Keep the operator's hands off the moving hot head of a pouch sealer. It needs a fixed guard in front, 120 a year.

Take the deck's top, the machine's middle and the seal's centreline as datums. The head is 320 mm wide and its top is 195 mm up. When raised, the hot bar's face is 95 mm up. The head's foremost part is 17.5 mm ahead of the seal, and glands on the deck reach 24 mm ahead. The bar gets to 250 °C.

Pouches up to 180 mm wide must still slide in, on a shelf 226 mm wide. Its top is 75 mm up near the seal and falls forward at 15°. Screw heads on the shelf's sides reach 118 mm from the middle. The guard goes on last, from straight above, and comes off for heater changes.

The closed lid's ceiling is at 204 mm. While the lid is open, its guard switch keeps the head up. Expect brushing hands, vacuum and electrolyte, but no working load. The deck must not be pierced.

One upright sheet with a gate in it covers the head and still lets the pouch through. It is 3 mm aluminium, laser cut, with both feet bent in one stroke. It is powder coated against the electrolyte.

The sheet is 320 mm wide and 195 high, as large as the head behind it. Its rear face stands 27 mm ahead of the seal, 3 mm clear of the glands and touching nothing hot.

The gate is 240 mm wide and open at the bottom, so the guard can be lowered over the mounted shelf; its feet pass the screw heads with 2 mm to spare. The gate's upper edge is 93 mm up, 2 mm below the raised bar's face, so the bar is hidden when up. About 24 mm stays open above the shelf. A finger can still get in there, which is the price of loading by hand. The head can't come down on it while the lid is open, but the upper and lower bars, at up to 250 °C, begin less than 30 mm behind the sheet's front. The guard doesn't prevent that burn. So a hot-surface sign (ISO 7010 W017), 50 mm high, is printed on the sheet's front, midway up the 102 mm above the gate, and the operator must load in heat-resistant gloves. The sign is screen printed in two-part epoxy ink over the powder coat, as a sticker could blister in the vacuum and lift in the electrolyte.

Each foot is 40 mm wide and 22 deep, with one M4 screw into a blind thread.

The model, in build123d:

```python
"""Finger guard. Keeps the hands off upper bar, carrier and beam. Its rear face lies on y = 0, its two feet on z = 0."""

from build123d import *

X, Y, Z = Vector(1, 0, 0), Vector(0, 1, 0), Vector(0, 0, 1)
HIGH = (Align.CENTER, Align.CENTER, Align.MAX)
BOTH = (-1, 1)
CLEAR = {3: 3.4, 4: 4.5, 5: 5.5, 6: 6.6, 8: 9}  # ISO 273, medium
FRAME_H = 230
FOOT_H = 19
FLOOR_T = 6
DECK_T = 15
FLOOR_Z = FOOT_H + FLOOR_T
FRAME_TOP = FLOOR_Z + FRAME_H
DECK_Z = FRAME_TOP + DECK_T
SEAL_Z = 345
OPEN_GAP = 20
BAR_H = 34
INSULATOR_T = 10
FINGER_GUARD_T = 3
FINGER_GUARD_FOOT = 22
FINGER_GUARD_R = 5
FINGER_GUARD_GATE, FINGER_GUARD_SCREWS = (240, 93), [(s * 140, -14) for s in BOTH]  # shelf and pouch pass the gate
CARRIER_T = 14
LEVEL_GAP = 2
UPPER_BAR_Z = SEAL_Z + OPEN_GAP + BAR_H
CARRIER_Z = UPPER_BAR_Z + INSULATOR_T
BEAM_Z = CARRIER_Z + CARRIER_T + LEVEL_GAP
BEAM_L = 320
BEAM_H = 40


def at(point, axis=Z, x=None):
    """A place whose own z lies along axis."""
    return Location(Plane(origin=point, x_dir=x or (Y if abs(Vector(axis).X) > 0.9 else X), z_dir=axis))


def level(points, z, axis=Z, x=None):
    """Places at the points (x, y), all at one height."""
    return [at((u, v, z), axis, x) for u, v in points]


def drilled(places, d, depth):
    with Locations(*places):
        Cylinder(d / 2, depth, align=HIGH, mode=Mode.SUBTRACT)


def bent_angle(a, b, t):
    """The section of a sheet angle, bent at a radius of one thickness; its outer corner is the origin."""
    with BuildSketch(mode=Mode.PRIVATE) as section:
        Polygon((0, 0), (a, 0), (a, t), (t, t), (t, b), (0, b), align=None)
        fillet(section.vertices().sort_by_distance((0, 0))[0], 2 * t)
        fillet(section.vertices().sort_by_distance((t, t))[0], t)
    return section.sketch


gate_w, gate_h = FINGER_GUARD_GATE
with BuildPart() as guard:
    with BuildSketch(Plane((0, 0, 0), -Y, -X)):
        add(bent_angle(FINGER_GUARD_FOOT, BEAM_Z + BEAM_H - DECK_Z, FINGER_GUARD_T))
    extrude(amount=BEAM_L / 2, both=True)
    with BuildSketch(Plane.XZ):
        RectangleRounded(gate_w, 2 * gate_h, FINGER_GUARD_R)
    extrude(amount=FINGER_GUARD_FOOT, mode=Mode.SUBTRACT)
    fillet(guard.edges().filter_by(Axis.Y).group_by(Axis.Z)[-1] + guard.edges().filter_by(Axis.Z).group_by(Axis.Y)[0], FINGER_GUARD_R)
    drilled(level(FINGER_GUARD_SCREWS, FINGER_GUARD_T), CLEAR[4], FINGER_GUARD_T)

# Printed on the front once coated: hot-surface sign ISO 7010 W017, 50 high, its middle at x = 0, z = 144
result = guard.part
```
